- Front end of a cutlery drawer's box, behind a separate show front. Three per hutch, 180 a year.
- Datums: the box's middle, front and underside.
- The two sides are 120 mm high, with inner faces 122 mm either side of the middle. Each has an upright housing 6 mm deep, from 9 to 15.2 mm behind the box's front.
- The bottom panel is 6 mm thick and 255 mm wide. Its underside is 16 mm up, and its front edge lies 9.5 mm behind the box's front.
- The show front is 18 mm thick, lies flat against this piece and is held by it.
- The handle's two M4 screws come from inside the box, 48 mm either side of the middle and 72 mm up.
- Load: 5 kg in the drawer, and 50 N down on the handle, 48 mm ahead of this piece.

When the drawer is pulled, this piece drags the rest of the box along. A tongue at each end, 6 mm thick and 6 mm long, sits in the side's housing and bears on the wood in front of it, so the pull doesn't rest on glue alone. The housing leaves 0.2 mm of play for assembly.

The piece is planed pine, 15 mm thick, 120 mm high and 256 mm long over the tongues. Saw and router make it. A groove 6.5 mm wide and 6 mm deep along the inner face takes the bottom panel and leaves 9 mm of wood.

Two countersunk holes, 100 mm either side of the middle and 72 mm up, take wood screws into the show front. Two plain 4.5 mm holes pass the handle's screws. With 50 N on the handle, the front pries about the lower edge: 50 × 48 / 72 = 33 N, shared by four screws.

CAD program (OpenSCAD, mm):

```openscad
// Drawer head. The box's front end: as its back, with holes for the screws of the front and the pull.

$fn = 96;

W = 1520;
STILE_W = 55;
FRAME_T = 20;
PANEL_T = 12;
THIN = 6;
PLAY = 0.5;
POST_T = FRAME_T + PANEL_T;  // a front post covers the edges of an end panel and of the frame that is planted on it
PANTRY = 478;
RIGHT = W - POST_T;
WIDE = RIGHT - PANTRY;
BAY = (WIDE - 2 * STILE_W) / 3;
END_OVERLAY = 10;
PULL = [156, 96];
M4_CLEAR = 4.5;
LONG_SCREW_D = 4;
FRONT_H = 170;
SLIDE_GAP = 13;
BOX_W = BAY - 2 * SLIDE_GAP;
BOX_H = 120;
BOX_T = 15;
BOX_LIFT = 3;
HOUSING = 6;
TENON = 6;
GROOVE_Z = 16;
FRONT_SCREWS = [-100, 100];
GROOVE_W = THIN + PLAY;
END_L = BOX_W - 2 * (BOX_T - HOUSING);
FRONT_Z = -END_OVERLAY - BOX_LIFT;
PULL_Z = FRONT_Z + FRONT_H / 2;
eps = 0.01;

module drawer_back() {
    end = END_L / 2;
    shoulder = end - HOUSING;
    difference() {
        linear_extrude(BOX_H)
            polygon([  // rebates that leave a tongue at each end
                [-shoulder, 0],
                [shoulder, 0],
                [shoulder, BOX_T - TENON],
                [end, BOX_T - TENON],
                [end, BOX_T],
                [-end, BOX_T],
                [-end, BOX_T - TENON],
                [-shoulder, BOX_T - TENON]
            ]);
        // groove for the bottom
        translate([-end - eps, BOX_T - HOUSING, GROOVE_Z])
            cube([END_L + 2 * eps, HOUSING + eps, GROOVE_W]);
    }
}

module hole(d) {
    translate([0, -eps, 0])
        rotate([-90, 0, 0])
            cylinder(d = d, h = BOX_T + 2 * eps);
}

module csk_hole(d, csk_d) {
    hole(d);
    translate([0, BOX_T - csk_d / 2, 0])
        rotate([-90, 0, 0])
            cylinder(r1 = 0, r2 = csk_d / 2 + eps, h = csk_d / 2 + eps);
}

difference() {
    drawer_back();
    for (x = FRONT_SCREWS)
        translate([x, 0, PULL_Z])
            csk_hole(LONG_SCREW_D + 0.5, 2 * (LONG_SCREW_D + 0.1));
    for (k = [-1, 1])
        translate([k * PULL[1] / 2, 0, PULL_Z])
            hole(M4_CLEAR);
}
```
